- Carries a rubber-like buffer past a belt tensioner, so that a runaway carriage strikes the end plate and not the tensioner.
- Datum: the end plate's inner face, on the post's axis.
- The aluminium end plate has an M6 thread there, 9 mm deep.
- The buffer is 16 mm across and 25 mm long, with an M5 stud 8 mm long. Its free face must stand 71.5 mm from the datum.
- The tensioner's nut leaves room for a post of 17 mm diameter at most.
- Worst blow: 6.8 kN shared by two posts, along the axis.
- It must be possible to tighten it firmly by hand, and it must stay tight under repeated blows.
- 600 a year.

Each post takes 3.4 kN in pure compression. I turn it from 16 mm bright bar in free-cutting steel: the bar's own surface stays, and its diameter matches the buffer.

The length is 71.5 - 25 = 46.5 mm. One end is tapped M5, 10 mm deep, for the buffer's stud. The other is turned to an M6 stud 7.5 mm long, with a relief beside the shoulder, so the post seats on its face and not on the thread. That face presses on the aluminium with about 3,400 / 148 = 23 MPa.

A 4 mm cross hole at mid-length takes a bar for tightening, so the round needs no spanner flats. Thread locker on the stud keeps it tight under the blows. The hole leaves about 137 mm², which the blow loads to 25 MPa.

CAD program (OpenSCAD, mm):

```openscad
// Buffer post. It leads an overrun past the take-up into the idle end plate; a bar through the cross hole tightens it.

$fn = 96;

LEAD_IN = 0.5;
BUFFER_D = 16;
BUFFER_THREAD = 5;
BUFFER_STUD = 8;

// at the idle end, past the take-up
POST_L = 46.5;
POST_THREAD = 6;
POST_STUD = 7.5;
POST_RELIEF_D = 4.5;
POST_RELIEF_L = 2;
POST_HOLE_D = 4;

PITCH = 0.8;  // M5
eps = 0.01;

// Tapped hole that goes down from the origin: the thread, then three pitches of bare drill.
module tapped(size, length) {
    drill_depth = length + 3 * PITCH;
    translate([0, 0, -drill_depth])
        cylinder(d = size - PITCH, h = drill_depth + eps);
    translate([0, 0, -length])
        cylinder(d = size, h = length + eps);
}

// Threaded stud, relief and post, with a lead-in on each outer corner.
module shaft() {
    stud_r = POST_THREAD / 2;
    relief_r = POST_RELIEF_D / 2;
    post_r = BUFFER_D / 2;

    rotate_extrude()
        polygon([
            [0, -POST_STUD],
            [stud_r - LEAD_IN, -POST_STUD],
            [stud_r, -POST_STUD + LEAD_IN],
            [stud_r, -POST_RELIEF_L - LEAD_IN],
            [stud_r - LEAD_IN, -POST_RELIEF_L],
            [relief_r, -POST_RELIEF_L],
            [relief_r, 0],
            [post_r - LEAD_IN, 0],
            [post_r, LEAD_IN],
            [post_r, POST_L - LEAD_IN],
            [post_r - LEAD_IN, POST_L],
            [0, POST_L]
        ]);
}

module post() {
    difference() {
        shaft();

        // buffer hole
        translate([0, 0, POST_L])
            tapped(BUFFER_THREAD, BUFFER_STUD + 2);

        // cross hole
        translate([0, 0, POST_L / 2])
            rotate([0, 90, 0])
                cylinder(d = POST_HOLE_D, h = BUFFER_D + 2 * eps, center = true);
    }
}

post();
```
